Design the open case of a drone's slide-in battery; a lid 1 thick, welded on by ultrasound, closes it, and a rib under the lid stops the latch. Datum: midway between the four rotors, on the ground under the drone, y to the nose.

- **Bay:** x = ±14.2, z = 3.35 to 14.95, front stop at y = 26.85. The tail mouth is open to z = 21.5 and must be closed by the case, flush with the tail, which leans from y = -66.3 there to -67.8 at the belly and bows 0.9 forward at the mouth's sides.
- **Catch:** a fixed ledge, 10 wide, top at z = 3.3, front face at y = -49.4. The belly, outside at z = 1.5, is open there for a thumb: ±9.8 wide from the tail to y = -56, and to -52 in the middle.
- **Cell:** 52.5 x 25.5 x 8, three leads forward. Nothing may touch it through an opening.
- **Charger board:** y = 8.3 to 25.4, underside z = 9.6, holes at (-9.6, 11.9) and (9.6, 22.4). USB-C faces right at y = 14.5; an 11.4 wide jack faces forward.
- Release without tools; 30 N thumb. Case to UL 94 V-0. Volume 50,000 a year.

Flame rating and a springy catch together point to flame-retardant PC-ABS, in a grade listed V-0 at 0.8 mm, moulded with 1 mm walls. Case, tail cap and latch are one piece. The cap is the exception: its outside leans with the tail, so it thickens from 1 at the top to 2.7 at the foot. That foot cools last and can sink on the outside; the gate belongs there, beside the latch and not at its root, and the first shots must be checked for sinks.

The latch is a tongue 1.3 thick and 19.2 wide that springs from the cap's foot and lies flush in the belly. Its barb hooks 0.7 deep ahead of the ledge, with 0.25 of play. A thumb of 30 N, 5.8 from the root, makes 174 N mm and 32 MPa. I estimate 25 N to free the barb, which needs a test. A ribbed dish shows where to press.

The tongue needs a window in the floor to move into. A 0.8 bulkhead shuts that window off from the cell; another, slotted for the leads, stands before the charger.

Four bosses carry the charger board, two of them with pilot holes. Notches free the USB inlet and the jack. The nose is chamfered below and at both sides to find the bay; the lid has the chamfer on top.

CAD program (CadQuery, mm):

```python
"""Battery tray."""

import math
import cadquery as cq

WALL = 1.0
DRAFT = 1.0
SEAM_Z = 21.5  # the seam of the drone's shells, at the top of the tail mouth
BELLY_Z = 1.5
TAIL_Y = -66.3
TAIL_BOW = 1.0
TAIL_LEAN = 1.5
SCREW_PILOT = 1.1
POST_D = 3
PILOT_DEPTH = 3.7
PACK_HALF, PACK_Z, PACK_TOP, PACK_FRONT, PACK_LEAD, CAP_TOP = 14, 3.4, 14.8, 26.8, 1.3, SEAM_Z - 0.4
CELL, CELL_Y, CELL_PLAY, BULKHEAD_T = (25.5, 52.5, 8), -19.3, 0.25, 0.8  # size 802550 with its protection board
PACK_WALL = 1
LID_T = 1
WELD_BEAD = 0.1
PACK_RIM = PACK_TOP - LID_T - WELD_BEAD
LATCH_HALF, LATCH_STEP_Y, LATCH_Y, LATCH_BOW_HALF, DISH_Y, DISH_W, DISH_L = 9.6, -56.3, -52.3, 7.9, -59.2, 9, 12
DISH_DEPTH = 0.6
DISH_SLOPE = (0.7, 2.4)
DISH_RIB_PITCH = 2.8
LATCH_T = 1.3
TAB_T = 1.2
TAB_HALF = 3.9
TAB_END = -47.2
CATCH_Y = -49.4
CATCH_PLAY = 0.25
LATCH_BARB = 0.7
CHARGER_Z = 9.6
CHARGER_SCREWS, CHARGER_RESTS = [(-9.6, 11.9), (9.6, 22.4)], [(-9.6, 22.4), (9.6, 14.5)]
CELL_PADS_X = (3, -3, -7)
USB_Y = 14.5
JACK_W = 11.4
BOARD_T = 0.8


def block(x, y, z):
    """A box from ranges along x, y and z."""
    return cq.Workplane(origin=(x[0], y[0], z[0])).box(x[1] - x[0], y[1] - y[0], z[1] - z[0], centered=False)


def post(at, d, root, tip, draft=DRAFT):
    """An upright pin or boss that has diameter d at its tip and widens toward its root."""
    wide = d / 2 + (tip - root) * math.tan(math.radians(draft))
    return cq.Workplane(obj=cq.Solid.makeCone(wide, d / 2, tip - root, cq.Vector(at[0], at[1], root)))


def hull_ends(inset):
    """Trims the tail in plan, with draft from the seam. The tail's outside leans out under the seam."""
    slope = math.tan(math.radians(DRAFT)) if inset else -TAIL_LEAN / (SEAM_Z - BELLY_Z)

    def outline(z):
        tail = TAIL_Y + inset + slope * (SEAM_Z - z)
        side = tail + 4 * TAIL_BOW
        return (
            cq.Workplane(origin=(0, 0, z))
            .polyline([(29, side), (29, 90), (-29, 90), (-29, side)])
            .threePointArc((0, tail), (29, side))
            .close()
            .val()
        )

    return cq.Workplane(obj=cq.Solid.makeLoft([outline(SEAM_Z + 22), outline(-5)], True))


def slab(w, length, r, y, z0, z1, x=0.0, grow=0.0):
    """A rounded plate from z0 to z1, larger all round by grow at z1."""
    start, end = [
        cq.Sketch().rect(w + 2 * more, length + 2 * more).vertices().fillet(r + more) for more in (0, grow)
    ]
    return (
        cq.Workplane(origin=(x, y, z0))
        .placeSketch(start, end.moved(cq.Location((0, 0, z1 - z0))))
        .loft(ruled=True)
    )


def latch_outline(z0, z1):
    """The latch as it lies in the belly."""
    half, bow, step = LATCH_HALF, LATCH_BOW_HALF, LATCH_STEP_Y
    return (
        cq.Workplane(origin=(0, 0, z0))
        .polyline([(-bow, step), (-half, step), (-half, TAIL_Y - 4), (half, TAIL_Y - 4), (half, step), (bow, step)])
        .threePointArc((0, LATCH_Y), (-bow, step))
        .close()
        .extrude(z1 - z0)
    )


BULKHEADS_Y = [CELL_Y + s * (CELL[1] / 2 + CELL_PLAY + BULKHEAD_T / 2) for s in (-1, 1)]


def pack_nose(inset):
    """The room for the pack, whose nose is chamfered all round so that it finds its mouth."""
    def section(y, less):
        x, low, high = PACK_HALF - inset - less, PACK_Z + inset + less, PACK_TOP + PACK_LEAD / 2 - less
        return cq.Wire.makePolygon([(-x, y, low), (x, y, low), (x, y, high), (-x, y, high)], close=True)

    lead, front = PACK_LEAD - 0.6 * inset, PACK_FRONT - inset
    sections = [section(TAIL_Y - 5, -1), section(front - lead - 1, -1), section(front + 0.5, lead + 0.5)]
    return cq.Workplane(obj=cq.Solid.makeLoft(sections, True))


def latch_window():
    """The opening in the tray's floor into which the latch gives way; a bulkhead shuts it off from the cell."""
    window = block((-LATCH_HALF - 0.3, LATCH_HALF + 0.3), (TAIL_Y, BULKHEADS_Y[0] - BULKHEAD_T / 2 - 0.15), (BELLY_Z + LATCH_T, PACK_Z + 2))
    return window.intersect(hull_ends(WALL))


def usb_notch():
    return block((PACK_HALF - 2, PACK_HALF + 1), (USB_Y - 4.6, USB_Y + 4.6), (CHARGER_Z + BOARD_T - 0.1, 20))


def jack_notch():
    return block((-JACK_W / 2 - 0.15, JACK_W / 2 + 0.15), (PACK_FRONT - 2, PACK_FRONT + 1), (CHARGER_Z + BOARD_T - 0.1, 20))


def latch_dish(z, wider=0.0, shorter=0.0):
    """The thumb's dish, or the swelling behind it. It runs out gently toward the latch's root, which must bend."""
    rx, ry = DISH_W / 2 + wider, DISH_L / 2 - shorter
    return (
        cq.Workplane(origin=(0, DISH_Y, z))
        .ellipse(rx, ry)
        .workplane(offset=DISH_DEPTH)
        .ellipse(rx - DISH_SLOPE[0], ry - DISH_SLOPE[1])
        .loft()
    )


def make_battery_tray():
    """The pack's case, with its tail cap and latch."""
    rim, floor, back = PACK_RIM, PACK_Z + WALL, TAIL_Y + 0.5
    tab, hook, barb = PACK_Z + TAB_T, CATCH_Y + CATCH_PLAY, PACK_Z - 0.1 - LATCH_BARB
    length, middle = PACK_FRONT - back, (PACK_FRONT + back) / 2

    # a tongue that springs from the tail cap
    catch = (
        cq.Workplane("YZ")
        .polyline([(LATCH_Y - 2, PACK_Z), (hook, PACK_Z), (hook, barb), (hook + 0.6, barb), (TAB_END, PACK_Z + 0.1),
                   (TAB_END, tab), (LATCH_Y - 2, tab)])
        .close()
        .extrude(TAB_HALF, both=True)
    )
    reliefs = (
        cq.Workplane()
        .pushPoints([(s * (TAB_HALF + 0.4), LATCH_Y - 1) for s in (1, -1)])
        .slot2D(5, 0.7, 90)
        .extrude(PACK_Z)
    )
    latch = (
        latch_outline(BELLY_Z, BELLY_Z + LATCH_T)
        .intersect(hull_ends(0))
        .union(latch_dish(BELLY_Z + LATCH_T, 0.3, 0.4))
        .union(latch_outline(BELLY_Z + 0.5, tab).intersect(block((-TAB_HALF, TAB_HALF), (LATCH_Y - 2.2, 0), (0, tab))))
        .union(catch)
        .cut(reliefs)
    )

    # the thumb's dish, crossed by three ribs
    ribs = (
        cq.Workplane(origin=(0, DISH_Y + 0.3, BELLY_Z))
        .rarray(1, DISH_RIB_PITCH, 1, 3)
        .box(DISH_W + 2, 0.9, 3)
    )
    dish = latch_dish(BELLY_Z).cut(ribs)

    tray = slab(2 * PACK_HALF - 0.2, length - 0.2, 0.5, middle, PACK_Z, rim, grow=0.1).intersect(pack_nose(0))

    # Tail cap, which follows the tail's bow, and the root of the latch under it
    cap = (
        cq.Workplane("XZ", origin=(0, -60, 0))
        .polyline([(-LATCH_HALF, BELLY_Z + 0.5), (LATCH_HALF, BELLY_Z + 0.5), (LATCH_HALF, PACK_Z), (PACK_HALF - 0.05, PACK_Z),
                   (PACK_HALF + 0.05, rim), (PACK_HALF - 0.05, CAP_TOP),
                   (0.05 - PACK_HALF, CAP_TOP), (-PACK_HALF - 0.05, rim), (0.05 - PACK_HALF, PACK_Z), (-LATCH_HALF, PACK_Z)])
        .close()
        .extrude(12)
        .intersect(hull_ends(0))
        .cut(hull_ends(WALL))
    )
    tray = tray.union(cap.faces(">Z").edges("not %LINE").edges(">Y").chamfer(0.4))

    # Inside: bosses for the charger board, and a bulkhead at each end of the cell, the front one slotted for its leads
    room = (
        slab(2 * (PACK_HALF - PACK_WALL) - 0.2, length - 0.2, 0.4, middle - PACK_WALL, floor, rim + 0.01, grow=0.1)
        .intersect(hull_ends(WALL))
        .intersect(pack_nose(PACK_WALL))
    )
    for y in BULKHEADS_Y:
        stop = slab(2 * PACK_HALF, BULKHEAD_T, 0.1, y, rim, PACK_Z, grow=0.1)
        if y == BULKHEADS_Y[1]:
            for x in CELL_PADS_X:
                stop = stop.cut(slab(1.7, 3, 0.2, y, floor, PACK_TOP, x, grow=0.15))
        room = room.cut(stop)
    for at in CHARGER_SCREWS + CHARGER_RESTS:
        room = room.cut(post(at, POST_D, PACK_Z, CHARGER_Z))

    pilots = (
        cq.Workplane(origin=(0, 0, CHARGER_Z - PILOT_DEPTH))
        .pushPoints(CHARGER_SCREWS)
        .circle(SCREW_PILOT / 2)
        .extrude(12 - (CHARGER_Z - PILOT_DEPTH))
    )
    return (
        tray.cut(room)
        .cut(latch_window())
        .cut(usb_notch())
        .cut(jack_notch())
        .cut(pilots)
        .union(latch.cut(dish))
    )


result = make_battery_tray()
```
